This piece closes the underside of a micro servo and backs up what sits above it. Positions are in mm from the middle of the base, x along the length, z up.
- It meets the case at z 5.2, on a rim of 23.2 x 12.5. Two 1.2 mm pegs, 1 long, come down from there at x 2, y ±4.7.
- Motor above x 6.3: 10 round with flats 8 apart along x, underside at z 2.5, with a 4 mm boss down to z 2.0; its solder tags hang to z 1.5 at y ±3.2.
- Circuit board, 12.3 x 10, its four corners notched 2 x 2 to clear the columns round screws and pegs, centred at x -4.05, underside at z 5.2.
- Four 1 mm screws enter from below at x ±10.1, y ±4.75. Their heads, 1.9 x 0.8, may not stand out.
- A flat lead of three 1.2 mm wires leaves at the -x end, just under the rim. Users tug it.
- Knocks in the post must not unseat motor or board.
- Volume: 1,000,000 a year.

A shallow ABS tray does the job, with a 1.1 mm floor, moulded with its gate in a dimple in the middle of the base so that the scar stays below the surface.

The lead leaves through a notch 3.8 mm wide and 1.0 mm deep. The wires are 1.2 mm thick, so closing the case squeezes them by 0.2 mm and the pinch takes the first of a tug.

Two rests stop 0.1 mm short of the motor and four ledges 0.1 mm short of the board. They do not hold the case open, yet a knock can push neither part down further than that.

The screw heads sit in recesses 0.9 mm deep, with feet of 1.1 mm above them to take the clamping. The columns round the screws are hollowed where the motor's round sides pass. The peg holes are 1.3 mm, which leaves 0.1 mm of play.

The part in CadQuery (millimetres):

```python
"""Bottom cover. Tray under the board and the motor. Origin: middle of the base."""

from math import radians, tan
import cadquery as cq

LENGTH, WIDTH, CORNER_R, BASE_EDGE_R = 23.2, 12.5, 0.9, 0.2
WALL, BOTTOM_WALL, DECK, INSIDE_R, DRAFT = 1.05, 1.1, 1.2, 0.3, 0.5
LOWER_SEAM = 5.2
UPPER_SEAM = 15.7
DECK_UNDER = UPPER_SEAM - DECK
DIMPLE_D = 1.3
DIMPLE_DEPTH = 0.3
SCREW_PITCH = (20.2, 9.5)
SCREW_CLEAR_D = 1.15
RECESS_D, RECESS_DEPTH = 2.0, 0.9
COLUMN_D, COLUMN_FOOT_D = 3.1, 4.2
PEG_X = 2.0
PEG_PITCH = 9.4
PEG_D = 1.2
PEG_PLAY = 0.1
SEAT_PLAY = 0.1
MESH_1 = {"pinion": 9, "wheel": 47, "module": 0.2}
MESH_4 = {"pinion": 8, "wheel": 24, "module": 0.375}
OUTPUT_X = -5.3
PIN_X = OUTPUT_X + MESH_4["module"] * (MESH_4["pinion"] + MESH_4["wheel"]) / 2
MOTOR_X = PIN_X + MESH_1["module"] * (MESH_1["pinion"] + MESH_1["wheel"]) / 2
MOTOR_D = 10
MOTOR_FLATS = 8
MOTOR_L = 12
MOTOR_BOTTOM = DECK_UNDER - MOTOR_L
RIB_W = 1.2
REST_L = 3
BOARD_W = 10.0
BOARD_X = -4.05
BOARD_Z = LOWER_SEAM
LEDGE_PITCH = 5.0
NOTCH_W, NOTCH_DEPTH, NOTCH_DRAFT = 3.8, 1.0, 5  # the ribbon is squeezed by a sixth


def lean(height):
    """How far a drafted face moves over this height."""
    return height * tan(radians(DRAFT))


def girth(z, inset=0):
    """Length and width of the case at height z, this far inside its skin."""
    less = 2 * (lean(abs(z - LOWER_SEAM)) + inset)
    return LENGTH - less, WIDTH - less


def drafted_round(diameter, z0, z1, places=((0, 0),)):
    """Round bosses or holes that have this diameter at z0 and narrow toward z1."""
    height = abs(z1 - z0)
    cone = cq.Solid.makeCone(
        diameter / 2,
        diameter / 2 - lean(height),
        height,
        cq.Vector(0, 0, z0),
        cq.Vector(0, 0, z1 - z0),
    )
    return cq.Workplane("XY").pushPoints(places).eachpoint(lambda loc: cone.moved(loc), True)


def drafted(outline, z0, z1):
    """A prism that has this outline at z0 and narrows toward z1."""
    return cq.Workplane("XY", origin=(0, 0, z0)).placeSketch(outline).extrude(z1 - z0, taper=DRAFT)


def drafted_block(length, width, z0, z1, places=((0, 0),), angle=DRAFT):
    """Ribs or pockets that have this size at z0 and narrow toward z1."""
    return (
        cq.Workplane("XY", origin=(0, 0, z0))
        .pushPoints(places)
        .rect(length, width)
        .extrude(z1 - z0, taper=angle)
    )


def dimples(z, way, places):
    """Hollows for the pin gates' scars, sunk upward (1) or downward (-1) from a face."""
    return drafted_round(DIMPLE_D, z, z + way * DIMPLE_DEPTH, places)


def case_outline(z, inset=0):
    corner_r = CORNER_R - lean(abs(z - LOWER_SEAM)) - inset
    return cq.Sketch().rect(*girth(z, inset)).vertices().fillet(corner_r).reset()


SCREWS = [(i * SCREW_PITCH[0] / 2, j * SCREW_PITCH[1] / 2) for i in (-1, 1) for j in (-1, 1)]
PEGS = [(PEG_X, k * PEG_PITCH / 2) for k in (-1, 1)]
MOTOR_AXIS = [(MOTOR_X, 0)]
LEDGES = [(BOARD_X + i * LEDGE_PITCH / 2, j * BOARD_W / 2) for i in (1, -1) for j in (-1, 1)]
BASE_GATES = [(0, 0)]


def lead_notch():
    return drafted_block(
        3 * WALL,
        NOTCH_W,
        LOWER_SEAM,
        LOWER_SEAM - NOTCH_DEPTH,
        [(WALL / 2 - LENGTH / 2, 0)],
        NOTCH_DRAFT,
    )


def room_with_columns(length, width, rim, floor, columns):
    """The hollow of a case piece, from its open rim to its floor, less the columns that stand in it."""
    outline = (
        cq.Sketch()
        .rect(length, width)
        .push(columns)
        .circle(COLUMN_D / 2, mode="s")
        .reset()
        .clean()
        .vertices()
        .fillet(INSIDE_R + 0.1)
        .reset()
    )
    return drafted(outline, rim, floor).faces("<Z").edges().fillet(INSIDE_R)


room, foot = girth(LOWER_SEAM, BOTTOM_WALL), RECESS_DEPTH + BOTTOM_WALL
cover = (
    drafted(case_outline(LOWER_SEAM), LOWER_SEAM, 0)
    .faces("<Z")
    .edges()
    .fillet(BASE_EDGE_R)
    .cut(room_with_columns(*room, LOWER_SEAM, BOTTOM_WALL, SCREWS + PEGS))
)

# Feet over the screws' heads; above them the columns are hollowed for the motor
feet = drafted_block(*girth(0, WALL / 2), 0, foot).intersect(
    drafted_round(COLUMN_FOOT_D, RECESS_DEPTH, foot, SCREWS)
)
motor = drafted_block(*room, LOWER_SEAM, BOTTOM_WALL).intersect(
    drafted_round(MOTOR_D + 2 * SEAT_PLAY, LOWER_SEAM, foot, MOTOR_AXIS)
)
cover = cover.union(feet).cut(motor)

# Two rests stand close under the motor, and four ledges under the board, so that no knock unseats them
rests = [(MOTOR_X + k * (MOTOR_FLATS - RIB_W) / 2, 0) for k in (-1, 1)]
cover = cover.union(
    drafted_block(RIB_W, REST_L, BOTTOM_WALL, MOTOR_BOTTOM - SEAT_PLAY, rests)
).union(drafted_block(RIB_W, RIB_W, BOTTOM_WALL, BOARD_Z - SEAT_PLAY, LEDGES))

# The notch pinches the ribbon against the middle case
cover = cover.cut(lead_notch())

cover = (
    cover.cut(drafted_round(SCREW_CLEAR_D + 2 * lean(LOWER_SEAM), LOWER_SEAM, 0, SCREWS))
    .cut(drafted_round(RECESS_D, 0, RECESS_DEPTH, SCREWS))
    .cut(drafted_round(PEG_D + PEG_PLAY, LOWER_SEAM, BOTTOM_WALL, PEGS))
    .cut(dimples(0, 1, BASE_GATES))
)

result = cover
```
